Each ear of a cardan yoke holds a needle bearing cup in a through bore. A closure is needed that pushes the cup home, sets the pin's end float and lets grease in.

- The ear's bore is threaded M36 x 1.5, 6 mm deep from the outer face.
- The seated cup is 34 mm in diameter. Its closed end lies 5 mm inside the ear's outer face and has a 3 mm grease hole on the axis.
- A flush grease nipple, M6 with 6 mm of thread and a 7 mm hexagon, sits on the axis.
- The float is set by hand at assembly, with a tool from outside.
- The leg's force goes into the ear by other ways; only light end thrust arrives here.
- Indoors, dusty. 960 pieces a year.

A threaded disc does all three jobs: its inner face pushes the cup, turning it sets the float, and its centre takes the nipple. It is turned from C45 bar and blackened, a short job for a bar lathe at 960 a year.

The thread is M36 x 1.5 over the whole 8 mm. With the cup seated, 5 mm are in the ear, 1 mm of it chamfer. That leaves between two and three turns, which is enough for light thrust. The other 3 mm stand out, so there is still thread in hand when the float is adjusted. Nothing in the cap's shape keeps it from working loose as the joint swings. Its thread therefore goes in clean and with thread lock, and the float is set before that cures. A low-strength grade is enough for light thrust, and lets the pin spanner undo the cap. If the float is reset later, both threads are cleaned and locked afresh.

Two 5 mm holes at 22 mm centres take a pin spanner and leave the nipple's hexagon clear. They are only 4 mm deep, so they don't open a way for grease to escape. The nipple's hole runs right through to meet the cup's grease hole. Both ends have 1 mm chamfers to start the thread.

CAD program (CadQuery, mm):

```python
"""Bearing cap. Its inner face, which pushes the cup, is at z = 0, 5 mm inside the ear's outer face; z runs outward.
Its thread goes in clean and with low-strength thread lock; the float is set before that cures."""

import cadquery as cq

NIPPLE_THREAD = 6
CAP_D = 36
CAP_LENGTH = 8
CAP_HOLE_D, CAP_HOLE_DEEP, CAP_HOLE_SPACING = 5, 4, 22

cap = (
    cq.Workplane("XY")
    .circle(CAP_D / 2)
    .extrude(CAP_LENGTH)
    .edges("%CIRCLE")
    .chamfer(1)
    .faces(">Z")
    .workplane()
    .rarray(CAP_HOLE_SPACING, 1, 2, 1)
    .hole(CAP_HOLE_D, CAP_HOLE_DEEP)
    .faces(">Z")
    .workplane()
    .hole(NIPPLE_THREAD)
)

result = cap
```
